Each of the mower's three blades needs a vertical shaft, belt-driven from above at about 4,160 rpm. Heights are from the deck's top face, up positive.

- Two 6205 bearings (25 × 52 × 15 mm) sit at −7 to +8 and −70 to −55 mm. A 32 mm spacer tube keeps their inner rings apart.
- The pulley stands on the upper inner ring, from +8 to +34 mm. It has a 25 mm bore and a keyway for an 8 × 7 × 20 mm key. An M10 bolt and a washer hold it from above.
- The blade's top face is at −88 mm. The blade is 4 mm thick, with a 24.4 mm hole narrowed to 18.3 mm across two flats. An M12 × 25 bolt and a 3 mm washer hold it from below.

Peak torque is 9 N m and belt pull 600 N. Allow 1 kN sideways for a strike at the blade's tips, which lie 12 mm lower than its middle. Wet grass packs round the lower end. 600 a year.

Everything above the blade is clamped in one stack, so the lengths matter most. The upper bolt pulls pulley, inner rings and spacer down on a 32 mm shoulder at −70 mm. The shaft ends at +33 mm, 1 mm below the pulley's face, so that the washer presses on the pulley.

Below the shoulder it widens to a 44 mm flange, which gives the blade a broad seat. A dog 24 mm in diameter and 18 mm across its flats turns the blade. It is 3.5 mm long in a 4 mm blade, so the bolt clamps the blade and not the dog.

A strike of 1 kN acts 40 mm below the lower bearing's centre: 40 N m, or 27 MPa in the 25 mm shaft with the blade bolt's hole in it. The diameter is set by the bearings, not by strength.

I turn it from C45 bar, with both bearing seats in one pass so that they are in line. Key seat and flats are milled. It is zinc plated, with the seats masked.

CAD program (CadQuery, mm):

```python
"""Spindle."""

import cadquery as cq

SIDES = (-1, 1)
PITCH = {3: 0.5, 4: 0.7, 5: 0.8, 6: 1, 8: 1.25, 10: 1.5, 12: 1.75}
TAP_DRILL = {5: 4.2, 6: 5, 8: 6.8, 10: 8.5, 12: 10.2}
POINT = 0.18  # height of a 140 degree drill point, in diameters
KEY_W = 8
KEY_SUNK = 4
PULLEY_KEY_L = 20
CUT_HEIGHT = 92
DECK_Z = 196
BLADE_T = 4
BLADE_CRANK = 12
SPINDLE_BEARING = (25, 52, 15)  # 6205
HOUSING_DROP = 70
HOUSING_FLANGE = (108, 8)
SPACER_D = 32
SEAT_D, DOG_D, DOG_FLATS, DOG_L = 44, 24, 18, 3.5
BLADE_TOP = CUT_HEIGHT + BLADE_CRANK + BLADE_T - DECK_Z
PULLEY_W = 18
PULLEY_HUB = 8
BELT_Z = HOUSING_FLANGE[1] + PULLEY_HUB + PULLEY_W / 2
PULLEY_TOP = BELT_Z + PULLEY_W / 2


def turn(profile):
    """Revolves a profile of (diameter, z) about z."""
    points = [(d / 2, z) for d, z in profile]
    return cq.Workplane("XZ").polyline(points).close().revolve(360, (0, 0), (0, 1))


def tap_depth(d, thread):
    """Depth of the tap drill's full diameter under a blind thread."""
    return thread + round(3 * PITCH[d])


def blind_thread(d, face, way, thread):
    """A tapped hole on the axis, into the face at that z."""
    core, deep = TAP_DRILL[d], tap_depth(d, thread)
    steps = [(0, 0), (d, 0), (d, thread), (core, thread), (core, deep), (0, deep + POINT * core)]
    return turn([(dia, face + way * z) for dia, z in steps])


def keyseat(shaft, length, z):
    return (
        cq.Workplane("YZ")
        .workplane(offset=shaft / 2 - KEY_SUNK)
        .center(0, z)
        .slot2D(length, KEY_W, 90)
        .extrude(KEY_SUNK)
    )


HOUSING_TOP = HOUSING_FLANGE[1]
SPINDLE_TOP, SPINDLE_END, TOP_THREAD, BLADE_THREAD = PULLEY_TOP - 1, BLADE_TOP - DOG_L, 18, 25
PULLEY_KEY_Z = (HOUSING_TOP + SPINDLE_TOP) / 2


def spindle_profile():
    d, low = SPINDLE_BEARING[0], -HOUSING_DROP
    return [(d - 2, SPINDLE_TOP), (d, SPINDLE_TOP - 1), (d, low), (SPACER_D, low), (SPACER_D, low - 4), (SEAT_D - 2, low - 4), (SEAT_D, low - 5),
            (SEAT_D, BLADE_TOP + 0.5), (SEAT_D - 1, BLADE_TOP), (DOG_D, BLADE_TOP), (DOG_D, SPINDLE_END + 0.5), (DOG_D - 1, SPINDLE_END)]


dog_flats = (
    cq.Workplane("XY")
    .workplane(offset=SPINDLE_END)
    .pushPoints([(0, s * (DOG_FLATS + DOG_D) / 2) for s in SIDES])
    .rect(DOG_D, DOG_D)
    .extrude(BLADE_TOP - SPINDLE_END)
)

spindle = (
    turn([(0, SPINDLE_TOP), *spindle_profile(), (0, SPINDLE_END)])
    .cut(dog_flats)
    .cut(keyseat(SPINDLE_BEARING[0], PULLEY_KEY_L, PULLEY_KEY_Z))
    .cut(blind_thread(10, SPINDLE_TOP, -1, TOP_THREAD))
    .cut(blind_thread(12, SPINDLE_END, 1, BLADE_THREAD))
)

result = spindle
```
